A motor-driven reel sits on a fishing rod, and this piece joins the two. Heights count from a flat on the rod's seat, which lies 9 mm above the rod's axis. Two hoods on the seat, bored 25.2 mm about that axis and 7.5 mm deep, close over the ends of a standard foot 63 mm long. The reel's two side plates face each other 36 mm apart; each has 3.4 mm holes 5.8 mm up and 12.7 mm to either side of the middle. Between them turns a spool of 51 mm diameter, its axis 33 mm up. A snag pulls the line with 70 N, 50 mm up, along the rod. The reel is used in salt spray, and two are built a year.

The foot needs thin tongues, a solid middle and accurate end faces, so it is milled from 6061-T6 bar.

The tongues are 10 mm wide and 2.5 mm thick. Their top corners lie √(11.5² + 5²) = 12.54 mm from the rod's axis, just inside the hoods' 12.6 mm. The snag's 3.5 N m over 55.5 mm puts 63 N on a tongue. At its root, 9.25 mm away, that gives 63 × 9.25 / 10.4 = 56 MPa, well below yield.

The middle block is 37 mm long, 36 mm wide and 8.8 mm high, enough to surround the M3 threads. These are blind, 10 mm deep from each side. The spool comes down to 7.5 mm, so a channel 19.6 mm wide is cut to 6 mm and leaves 1.5 mm beneath it.

The model, in OpenSCAD:

```openscad
// Reel foot. x along the rod, z up from the seat's flat.

$fn = 96;
eps = 0.01;

TAP_DRILL_M3 = 2.5;
BLIND_M3 = [10, 12];  // tapped, drilled
SEAT_FLAT = 9;
REEL_RISE = 42;
// 63 mm reel foot
FOOT_L = 63;
FOOT_W = 10;
FOOT_T = 2.5;
FOOT_BODY = [37, 8.8];  // length, height
FOOT_CHANNEL = [19.6, 6];  // width, floor height
FOOT_CORNER = 2;
FOOT_FILLET = 4.2;
REEL_HALF = 18;
SCREW_R = 30;
FOOT_ANGLES = [245, 295];

function polar(r, degrees) = [r * cos(degrees), r * sin(degrees)];

FOOT_HOLES = [for (a = FOOT_ANGLES) polar(SCREW_R, a)];

// A blind thread that runs down from z = 0, with the tap drill's point below it.
module tapped_hole(d, tap_drill, depth, drilled) {
    core = tap_drill / 2;
    rotate_extrude()
        polygon([
            [0, eps], [0, -drilled - 0.6 * core], [core, -drilled],
            [core, -depth], [d / 2, -depth], [d / 2, eps]
        ]);
}

// The material in an inner corner at the origin, open towards +x and +y.
module inner_fillet(r) {
    difference() {
        translate([-eps, -eps])
            square(r + eps);
        translate([r, r])
            circle(r);
    }
}

// The thin tongues that the reel seat's hoods hold.
module tongues() {
    linear_extrude(FOOT_T) {
        offset(r = FOOT_CORNER)
            square([FOOT_L - 2 * FOOT_CORNER, FOOT_W - 2 * FOOT_CORNER], center = true);
        for (i = [0, 1], j = [0, 1])
            mirror([i, 0])
                mirror([0, j])
                    translate([FOOT_BODY[0] / 2, FOOT_W / 2])
                        inner_fillet(FOOT_FILLET);
    }
}

module foot() {
    length = FOOT_BODY[0];
    high = FOOT_BODY[1];
    difference() {
        union() {
            tongues();
            translate([-length / 2, -REEL_HALF, 0])
                cube([length, 2 * REEL_HALF, high]);
        }
        translate([-FOOT_CHANNEL[0] / 2, -REEL_HALF - eps, FOOT_CHANNEL[1]])
            cube([FOOT_CHANNEL[0], 2 * (REEL_HALF + eps), high - FOOT_CHANNEL[1] + eps]);
        for (p = FOOT_HOLES, s = [1, -1])
            translate([p[0], s * REEL_HALF, p[1] + REEL_RISE - SEAT_FLAT])
                rotate([-90 * s, 0, 0])
                    tapped_hole(3, TAP_DRILL_M3, BLIND_M3[0], BLIND_M3[1]);
    }
}

foot();
```
